Design the top cover of a hand grip's head. The origin lies in the parting plane with the grip below, whose rim is an oval of 154 x 54 mm; z is up. The grip has screw seats at (-10, ±16) and (56, ±9). A circuit board hangs below the cover with its top at z -2.4, screwed at (-30, 0) and (38, 0). Its 20 LEDs must light a translucent edge, 2.5 mm wide, round a palm pad. Edge and pad together measure 100 x 46 mm, centred at x 24, with their undersides at z 4. A thumb button at x -47 travels 1 mm onto a small switch; its skirt is 27 mm outside, 24 inside, and rests at z 9. A hand may press with 50 N. Yearly need: 120.

Board, button, pad and light all locate on this one piece, so I sinter it in PA12, which gives recesses, bosses and slots without tooling, and paint it. The wall is 1.6 mm.

The pad lies in a recess with its floor at z 4. The four cover screws go down through that floor, and the pad hides them. Two bosses carry the board. The one at x 38 stands under the floor; the one at x -30 overlaps the recess's rear edge by only 0.6 mm. A press on the button pulls this boss with 85/68 of its force, 2.4 mm off a joint 3.6 mm wide. If the boss ended below z 4 like the other, the joint would be 1.4 mm high. PA12 breaks at about 48 MPa, which that joint would reach at a press of 19 N, and the ledge in the button's well can't be relied on to catch the button sooner. So this boss runs up to z 7.3, into that ledge, and its joint with the recess's edge is 4.9 mm high: 50 N on the button bends it to 10 MPa.

Slots through the floor let the light up to the edge. Ten webs, 2 mm wide, bridge them, one after every second LED; without them the floor would be cut free all round. They also carry the whole outer shell, because its rim stands 0.4 mm clear of the grip. With 50 N on the button, and the front webs at x 60 holding the shell down, the two webs beside the rear screws take 37.5 N each. Over the slot's 2.7 mm this would bend webs as thin as the floor, 2 x 1.6 mm in section, to 59 MPa, and PA12 breaks at about 48. A land from the rim down to the grip wouldn't surely save them: they give only about 0.04 mm before they break, and sintering doesn't hold a gap that closely. So the webs run down to z 0.4, level with the rim. At 3.6 mm deep they carry the shell at 12 MPa, and they stand between the LEDs, 2.8 mm above the board.

The button sits in a 30 mm well. A ledge at z 7.5 stands 0.5 mm below the skirt at full travel, and catches the button if a hard press drives it that far past the switch's end. A small dimple marks the top.

CAD program (build123d, mm):

```python
"""Grip cover."""

import math
from bisect import bisect
from functools import cache
from itertools import accumulate
from build123d import *

HEAD_Z = 121
WALL = 1.6
SEAM = 0.4
HEAD_ROWS = [(-77, -27, 27, -23, 17, (2.8, 2.4), -1), (-40, -27, 27, -23, 17, (2.8, 2.4), -1), (0, -27, 27, -21, 15, (3, 2.4), -1), (40, -26, 26, -21, 13, (3.2, 2.4), -1), (77, -26, 26, -21, 12, (3.2, 2.4), -1)]
HEAD_NOSE = 28
PAD_X, PAD_L, PAD_W, PAD_FLOOR, EDGE_W = 24, 100, 46, 4, 2.5
BUTTON_X = -47
BUTTON_D = 27
BUTTON_WELL = 30
GRIP_TILT_FROM, GRIP_TILT_TO = 15, 85
COVER_DIMPLE_AT = (-28, 12)
DIMPLE_D = 4
DIMPLE_DEPTH = 0.6
SMALL_SCREW = 2.2
PILOT = {2.2: 1.8, 2.9: 2.3}
THROUGH = {2.2: 2.6, 2.9: 3.3}
BOSS = {2.2: 6, 2.9: 7}
UP = (0, 0, 1)
COVER_SCREWS, GRIP_BOARD, GRIP_BOARD_Z, GRIP_BOARD_SCREWS = [(-10, 16), (-10, -16), (56, 9), (56, -9)], (-58, 24, 1.6), -4, [(-30, 0), (38, 0)]
PAD_LEDS = 20
PAD_LED_INSET = 2.2
PAD_WEB = 2
BUTTON_TRAVEL = 1
BUTTON_SKIRT_Z = 9


def rod(d, a, b):
    way = Vector(b) - Vector(a)
    return Solid.make_cylinder(d / 2, way.length, Plane(a, z_dir=way))


def brick(x0, x1, y0, y1, z0, z1):
    return Solid.make_box(x1 - x0, y1 - y0, z1 - z0, Plane((x0, y0, z0)))


def about_z(points):
    """The outline (radius, z) turned about Z."""
    return Solid.revolve(Face(Wire.make_polygon([(r, 0, z) for r, z in points])), 360, Axis.Z)


def polar(r, angle):
    return r * math.cos(math.radians(angle)), r * math.sin(math.radians(angle))


def eased(rows, stations):
    """A function that gives the row at any station, on curves that pass through the rows and never overshoot them."""
    steps = [b - a for a, b in zip(stations, stations[1:])]
    rates = [[(v - u) / h for u, v in zip(a, b)] for a, b, h in zip(rows, rows[1:], steps)]
    slopes = [rates[0], *([2 * p * q / (p + q) if p * q > 0 else 0 for p, q in zip(a, b)] for a, b in zip(rates, rates[1:])), rates[-1]]

    def row(s):
        k = min(max(bisect(stations, s) - 1, 0), len(steps) - 1)
        h = steps[k]
        t = min(max((s - stations[k]) / h, 0), 1)
        return [(1 + 2 * t) * (1 - t) ** 2 * a + t * (1 - t) ** 2 * h * p + t * t * (3 - 2 * t) * b + t * t * (t - 1) * h * q for a, b, p, q in zip(rows[k], rows[k + 1], slopes[k], slopes[k + 1])]
    return row


def closed_curve(points):
    return Wire([Edge.make_spline(points, periodic=True, parameters=list(range(len(points) + 1)))])


def section(x, y0, y1, z0, z1, above, below, mid, count=36):
    """An oval across X, widest at height mid; 2 makes its upper or lower half an ellipse, 6 nearly square."""
    fine = []
    for k in range(401):
        c, s = polar(1, 0.9 * k - 50)
        power, high = (2 / above, z1 - mid) if s > 0 else (2 / below, z0 - mid)
        fine.append(Vector(x, (y0 + y1) / 2 + (y1 - y0) / 2 * math.copysign(abs(c) ** power, c), mid + high * abs(s) ** power))
    run = [0, *accumulate((b - a).length for a, b in zip(fine, fine[1:]))]
    spots = [(bisect(run, s := run[-1] * k / count) - 1, s) for k in range(count)]
    return closed_curve([fine[i] + (fine[i + 1] - fine[i]) * ((s - run[i]) / (run[i + 1] - run[i])) for i, s in spots])


def domed(row, depth):
    """Rows that close a body's end over that depth."""
    x, y0, y1, z0, z1, above, below, mid = row
    return [(x + depth * (1 - math.sqrt(1 - f * f)), y0 * f, y1 * f, mid + (z0 - mid) * f, mid + (z1 - mid) * f, above, below, mid) for f in (0.12, 0.25, 0.4, 0.55, 0.7, 0.82, 0.92, 0.98, 1)]


def lofted(rows, wall=0, nose=0, count=22, upright=False, tilt=0):
    """A smooth solid along X through the rows; with a wall, the room inside it. A nose rounds both ends; an upright one runs along Z, and its upper rows may tilt."""
    rows = [(*r[:5], *(r[5] if isinstance(r[5], tuple) else (r[5], r[5])), r[6] if len(r) > 6 else (r[3] + r[4]) / 2) for r in rows]
    near = [(rows[max(k - 1, 0)], rows[min(k + 1, len(rows) - 1)]) for k in range(len(rows))]
    rows = [(r[0], *(r[i] + wall * math.hypot(1, (b[i] - a[i]) / (b[0] - a[0])) * (1 if i % 2 else -1) for i in range(1, 5)), *r[5:]) for r, (a, b) in zip(rows, near)]
    if nose:
        rows = domed((rows[0][0] + wall, *rows[0][1:]), nose - wall) + rows[1:-1] + domed((rows[-1][0] - wall, *rows[-1][1:]), wall - nose)[::-1]
    run = [0, *accumulate(math.hypot(b[0] - a[0], max(abs(v - u) for u, v in zip(a[1:5], b[1:5]))) for a, b in zip(rows, rows[1:]))]
    row = eased(rows, run)
    lean = eased([(0,), (0,), (tilt,), (tilt,)], [0, GRIP_TILT_FROM, GRIP_TILT_TO, HEAD_Z])
    rows = [row(run[-1] * k / (count - 1)) for k in range(count)]
    return Solid.make_loft([Pos(0, 0, r[0]) * Rot(0, -90 - lean(r[0])[0], 0) * section(0, *r[1:]) if upright else section(*r) for r in rows])


def rounded(w, h, r, x=0, y=0, z=0):
    outline = Wire.make_rect(w, h, Plane((x, y, z)))
    return outline.fillet_2d(min(r, w / 2 - 0.01, h / 2 - 0.01), outline.vertices())


def pad(w, h, r, x, y, z0, z1):
    return Solid.extrude(Face(rounded(w, h, r, x, y, z0)), (0, 0, z1 - z0))


def facing(point, out):
    return Plane(point, z_dir=out).location


def cut(*solids):
    add(list(solids), mode=Mode.SUBTRACT)


def dimple(shell, at):
    """A shallow dish in the top of that shell."""
    point, normal = max(shell.find_intersection_points(Axis((*at, 0), UP)), key=lambda hit: hit[0].Z)
    return facing(point, normal) * about_z([(0, -DIMPLE_DEPTH), (DIMPLE_D / 4, -DIMPLE_DEPTH), (DIMPLE_D * 3 / 4, DIMPLE_DEPTH), (0, DIMPLE_DEPTH)])


@cache
def head_body(wall=0):
    return lofted(HEAD_ROWS, wall, HEAD_NOSE, 34)


def pad_prism(inset, z0=PAD_FLOOR):
    return pad(PAD_L - 2 * inset, PAD_W - 2 * inset, PAD_W / 2 - inset - 1, PAD_X, 0, z0, 30)


def pad_track(shift):
    """Places (x, y, heading) at even steps under the pad's light, on the side of +Y, from that many steps off its rear end."""
    r, straight = PAD_W / 2 - PAD_LED_INSET, PAD_L - PAD_W
    step, quarter, track = 2 * (math.pi * r + straight) / PAD_LEDS, math.pi * r / 2, []
    for run in ((k + shift) * step for k in range(PAD_LEDS // 2 + (not shift))):
        along = min(max(run - quarter, 0), straight)
        turn = math.degrees((run - along) / r)
        x, y = polar(r, 180 - turn)
        track.append((PAD_X - straight / 2 + along + x, y, 90 - turn))
    return track


board_top, floor, ledge = GRIP_BOARD_Z + GRIP_BOARD[2], PAD_FLOOR - WALL, BUTTON_SKIRT_Z - BUTTON_TRAVEL - 0.5
# ten webs across the slots under the light; they reach down to the rim's level, to carry the outer shell
webs = [Pos(x, side * y) * Rot(0, 0, side * heading) * brick(-PAD_WEB / 2, PAD_WEB / 2, -5, 5, -1, 8) for x, y, heading in pad_track(0)[::2] for side in (1, -1) if side > 0 or y > 1]
with BuildPart() as cover:
    add(head_body() & brick(-99, 99, -50, 50, SEAM, 50))
    cut(pad_prism(-0.2), head_body(WALL).cut(pad_prism(-WALL, floor), rod(BUTTON_WELL + 3, (BUTTON_X, 0, ledge - 2), (BUTTON_X, 0, 30)), *webs))
    cut(rod(BUTTON_WELL, (BUTTON_X, 0, ledge), (BUTTON_X, 0, 30)))
    cut(rod(BUTTON_D - 5, (BUTTON_X, 0, 3), (BUTTON_X, 0, 30)))  # it leaves a ledge that catches the button 0.5 mm past the switch's end
    add([rod(BOSS[SMALL_SCREW], (*p, 0), (*p, floor + 1)) for p in COVER_SCREWS] + [rod(BOSS[SMALL_SCREW], (*p, board_top), (*p, top)) for p, top in zip(GRIP_BOARD_SCREWS, (ledge - 0.2, PAD_FLOOR - 0.2))])  # the board's rear boss runs up into the ledge
    cut(*(rod(THROUGH[SMALL_SCREW], (*p, -1), (*p, 9)) for p in COVER_SCREWS), *(rod(PILOT[SMALL_SCREW], (*p, -5), (*p, PAD_FLOOR - 0.8)) for p in GRIP_BOARD_SCREWS))
    cut(pad_prism(0, 0).cut(pad_prism(EDGE_W + 0.2, 0), *webs))  # slots between the LEDs and the light
    cut(dimple(cover.part, COVER_DIMPLE_AT))

result = cover.part
```
